A soccer robot kicks with a solenoid. This part closes the front end of its magnetic circuit and clamps the coil together. Measure from the coil's axis, x across and z up.

- An iron plunger, 24.7 mm in diameter, ends its working stroke 5.5 mm behind the part.
- A steel sleeve, 63.5 mm outside and 57.5 mm inside, butts against the rear face and carries the field back.
- The coil former's neck, 28.8 mm in diameter, passes through and is trimmed flush in front.
- Four tie bars, 10 mm in diameter with M5 threads, end at the rear face at x = ±33, z = ±25 mm.
- Two lever brackets, 24 mm wide and centred on x = ±33 mm, are clamped to the front face, which must line up their bores, 150 mm above the axis. The coil's mount is clamped to the same face at the two lower bars.
- Peak pull on the plunger is 860 N.
- Neighbours stand 45 mm to each side of the axis.
- Six are needed a year.

The part has to carry the field and stay flat, so it is plain S235 plate: magnetic, cheap and stocked 12 mm thick. It is laser-cut, milled on both faces to 9.53 mm, drilled in a jig and blackened.

The thickness of 9.53 mm follows from the field. At the edge of the central hole the section is π x 29 x 9.53 = 868 mm², against 479 mm² in the plunger, so the plate is not the bottleneck.

The hole is 29 mm, which leaves the former's neck 0.2 mm of play. Four 5.5 mm holes take the M5 screws into the tie bars. An outline of 84 x 70 mm leaves at least 6 mm of steel outside them and keeps 3 mm clear of the neighbours at each side. The front face has no steps and is milled, so both brackets lie on one plane. Plate as rolled would not do: the brackets touch only the top 30 mm of the face, and 0.05 mm out of flat there moves a bore by about 0.2 mm.

The part in CadQuery (millimetres):

```python
"""Front coil plate.

Z runs rearward along the coil's axis from the front face, and Y points down: the brief's z is -Y here.
"""

import cadquery as cq

plate_10 = 9.53
clearance = {5: 5.5}
coil_plate = (84, 70)
tie_bars = [(x, z) for x in (-33, 33) for z in (-25, 25)]
bobbin_d = 29

result = (
    cq.Workplane("XY")
    .rect(*coil_plate)
    .extrude(plate_10)
    .edges("|Z")
    .fillet(2)
    .cut(cq.Workplane("XY").circle(bobbin_d / 2).extrude(plate_10))
    .cut(cq.Workplane("XY").pushPoints(tie_bars).circle(clearance[5] / 2).extrude(plate_10))
)
```
